Design the rotor of a 180° vane air drive. Distances are from the chamber's middle, positive rearward.

- Chamber: 34 mm bore, end walls at ±16. A rubber seal bonded round the vane must reach all walls. A fixed seal wipes the 12 mm hub.
- End walls: 9.4 mm bores to ±16.8, then O-rings on a 9 mm land to ±18.8, then back-up rings with a 9.1 mm bore to ±20.5. The O-rings are in place before the shaft.
- Bearings: 8 mm bore, from ±20.5 to ±26.5. A 6 mm DIN 6799 clip goes behind the rear one with 0.2 mm of play.
- Front: a driving block is clamped from −27 to −33 by a bar on a flat 3 mm from the axis. Room to −35.
- Rear: a magnet carrier from 29 to 37, on a like flat on the same side.

At 1.0 MPa: 3.8 N m, 736 N across the vane, 300 N along it from the block. Proof 1.5 MPa. 1,500 a year.

Vane and shaft are one piece of C45, so no key has to pass the torque. The ends are turned, the vane is milled, and the journals are ground between centres to 7.99 mm. The hub and both 9 mm lands are polished for the seals that wipe them.

The vane is 4 mm thick, 28 mm long and reaches 15 mm from the axis, which leaves 2 mm for rubber at every wall. Root radii of 6.2 mm run it into the hub. Where they end, 1.0 MPa gives 32 × 8² / 2 = 1,020 N mm, about 14 MPa. A 3 mm hole through the vane keys the rubber.

The front 9 mm land bends most: 368 N over 9.5 mm, with about 1,900 N mm from the block at right angles, gives about 55 MPa. A 20° ramp leads from each journal to its land, so the O-rings aren't cut.

Both flats lie on one side, so the rear one shows where the vane stands once the chamber is closed.

The model, in FreeCAD:

```python
"""Vane shaft."""

import math
import FreeCAD as App
import Part
from FreeCAD import Vector

LEAD_IN = 0.5
SHAFT_D = 8
SHAFT_BEARING_W = 6
CLIP_GROOVE_D = 6
CLIP_GROOVE_W = 0.75
CHAMBER_L = 32
GLAND_W = 2
WEB_T = 0.8
RAMP_ANGLE = 20
BACKUP_T = 1
BACKUP_NOSE = 0.7
SEAT_DEPTH = WEB_T + GLAND_W + BACKUP_NOSE  # from an end wall to the floor of its bearing seat
END_WALL = SEAT_DEPTH + BACKUP_T + SHAFT_BEARING_W
JOURNAL_D = SHAFT_D - 0.01  # 8 g6
HUB_D, LAND_D, CENTRE_DEPTH = 12, 9, 2.5
END_PLAY = 0.2  # at the clip, 0.05 to 0.35
SHAFT_FRONT, SHAFT_REAR = 34, 37  # from the middle of the chamber
SHAFT_FLAT_X, FRONT_FLAT_L = -3, 7.3
VANE_R, VANE_L, VANE_T, VANE_ROOT_R, KEY_HOLE_D, KEY_HOLE_X = 15, 28, 4, 6.2, 3, 11
PAD_T = 8
MAGNET_HUB_H = 8
GLAND_END = CHAMBER_L / 2 + WEB_T + GLAND_W
LAND_END = GLAND_END + END_PLAY
RAMP_END = LAND_END + (LAND_D - JOURNAL_D) / 2 / math.tan(math.radians(RAMP_ANGLE))
CLIP_Z = CHAMBER_L / 2 + END_WALL + END_PLAY

SHAFT_SECTION = [
    (0, CENTRE_DEPTH - SHAFT_FRONT),  # front centre
    (CENTRE_DEPTH * math.tan(math.radians(30)), -SHAFT_FRONT),  # front centre mouth
    (JOURNAL_D / 2 - LEAD_IN, -SHAFT_FRONT),  # front end
    (JOURNAL_D / 2, LEAD_IN - SHAFT_FRONT),
    (JOURNAL_D / 2, -RAMP_END),  # front journal
    (LAND_D / 2, -LAND_END),  # front ramp
    (LAND_D / 2, LAND_END),  # rear ramp
    (JOURNAL_D / 2, RAMP_END),  # rear journal
    (JOURNAL_D / 2, SHAFT_REAR - LEAD_IN),  # rear end
    (JOURNAL_D / 2 - LEAD_IN, SHAFT_REAR),
    (CENTRE_DEPTH * math.tan(math.radians(30)), SHAFT_REAR),  # rear centre mouth
    (0, SHAFT_REAR - CENTRE_DEPTH),  # rear centre
]


def revolved(points):
    """A half section of (radius, z) points, turned about z."""
    corners = [Vector(r, 0, z) for r, z in points]
    face = Part.Face(Part.makePolygon(corners + corners[:1]))
    return face.revolve(Vector(0, 0, 0), Vector(0, 0, 1), 360)


def vane_section():
    """The hub and the vane, with rounded roots and the tip on its radius."""
    hub_r, half_t = HUB_D / 2, VANE_T / 2
    root_y = half_t + VANE_ROOT_R
    root_x = math.sqrt((hub_r + VANE_ROOT_R) ** 2 - root_y ** 2)
    centre = Vector(root_x, root_y, 0)
    to_hub = Vector(-root_x, -root_y, 0).normalize()
    to_middle = (to_hub + Vector(0, -1, 0)).normalize()

    hub_top = centre + to_hub * VANE_ROOT_R
    root_top = centre + to_middle * VANE_ROOT_R
    vane_top = Vector(root_x, half_t, 0)
    tip_top = Vector(math.sqrt(VANE_R ** 2 - half_t ** 2), half_t, 0)
    hub_low, root_low, vane_low, tip_low = [
        Vector(p.x, -p.y, 0) for p in (hub_top, root_top, vane_top, tip_top)
    ]

    edges = [
        Part.Arc(hub_top, Vector(-hub_r, 0, 0), hub_low).toShape(),
        Part.Arc(hub_low, root_low, vane_low).toShape(),
        Part.LineSegment(vane_low, tip_low).toShape(),
        Part.Arc(tip_low, Vector(VANE_R, 0, 0), tip_top).toShape(),
        Part.LineSegment(tip_top, vane_top).toShape(),
        Part.Arc(vane_top, root_top, hub_top).toShape(),
    ]
    return Part.Face(Part.Wire(edges))


vane = vane_section().extrude(Vector(0, 0, VANE_L))
vane.translate(Vector(0, 0, -VANE_L / 2))
shaft = revolved(SHAFT_SECTION).fuse(vane).removeSplitter()

clip_groove = Part.makeCylinder(SHAFT_D, CLIP_GROOVE_W, Vector(0, 0, CLIP_Z)).cut(
    Part.makeCylinder(CLIP_GROOVE_D / 2, CLIP_GROOVE_W, Vector(0, 0, CLIP_Z))
)
shaft = shaft.cut(clip_groove)

# keys the rubber
key_hole = Part.makeCylinder(KEY_HOLE_D / 2, PAD_T, Vector(KEY_HOLE_X, PAD_T / 2, 0), Vector(0, -1, 0))
shaft = shaft.cut(key_hole)

front_flat = Part.makeBox(
    SHAFT_D, SHAFT_D, SHAFT_FRONT,
    Vector(SHAFT_FLAT_X - SHAFT_D, -SHAFT_D / 2, FRONT_FLAT_L - 2 * SHAFT_FRONT),
)
rear_flat = Part.makeBox(
    SHAFT_D, SHAFT_D, SHAFT_REAR,
    Vector(SHAFT_FLAT_X - SHAFT_D, -SHAFT_D / 2, SHAFT_REAR - MAGNET_HUB_H),
)
shaft = shaft.cut(front_flat).cut(rear_flat)

result = shaft.removeSplitter()
Part.show(result)
```
